A prosthetic knee needs a quiet end stop, both when it straightens and when it is fully bent.

A hardened steel bar of 10 mm runs across the shin, 24 mm from the knee axis. The moving head is 33 mm wide, with its edges rounded to 1.5 mm, and has two hollows of 8 mm radius, centred on the bar at each end of the travel. A slot 14.4 mm wide, for the damper's rod, splits the middle of the hollow that meets the bar at full bend. The part goes on the bar and fills those hollows. The walls beside it are 54 mm apart.

It is touched at every step. The proof load presses it with 225 N m about the knee, which is 9.4 kN on the bar. It gets splashed, and it must stay in the middle of the bar with nothing to hold it sideways. We need 300 a year and want it easy to replace.

The stop has to cushion without a rattle, so it is a plain sleeve of hard polyurethane. At this number it is turned from rod and needs no mould.

The outside is 16 mm, which matches the hollows. The bore is 9.7 mm, 0.3 under the bar, so the sleeve grips and stays centred by itself. A chamfer at one end of the bore lets the bar start.

It is 32 mm long, just inside the head's 33. The proof load comes with the leg straight, where the head bears on the 30 mm between its rounded edges. If the hollow presses on only 10 mm of the 16, that is 9.4 kN ÷ (10 × 30) = 31 MPa. At full bend the slot leaves only 30 − 14.4 = 15.6 mm, and that hollow wraps less of the sleeve, so the same force would press more than twice as hard. Hard kneeling on that end has to be tested too. The wall is only about 3 mm, which keeps the stop's position firm but leaves little depth to absorb a blow. How it sets after many steps has to be tested.

The model, in FreeCAD:

```python
"""Knee bumper."""

import FreeCAD as App
import Part
from FreeCAD import Vector

STOP_BAR_D = 10
BUMPER_D = 16
BUMPER_HALF = 16
CHAMFER = 0.5
HOLE_D = STOP_BAR_D - 0.3
HOLE_DEPTH = 33
SINK_D = 11

piece = Part.makeCylinder(BUMPER_D / 2, 2 * BUMPER_HALF, Vector(0, 0, -BUMPER_HALF))
rims = [e for e in piece.Edges if isinstance(e.Curve, Part.Circle)]
piece = piece.makeChamfer(CHAMFER, rims)

# The hole goes right through, with a 45 degree lead-in at the top
hole = Part.makeCylinder(HOLE_D / 2, HOLE_DEPTH, Vector(0, 0, BUMPER_HALF - HOLE_DEPTH))
above = 0.5
sink_depth = (SINK_D - HOLE_D) / 2
sink = Part.makeCone(
    HOLE_D / 2,
    SINK_D / 2 + above,
    sink_depth + above,
    Vector(0, 0, BUMPER_HALF - sink_depth),
)

result = piece.cut(hole).cut(sink)
Part.show(result)
```
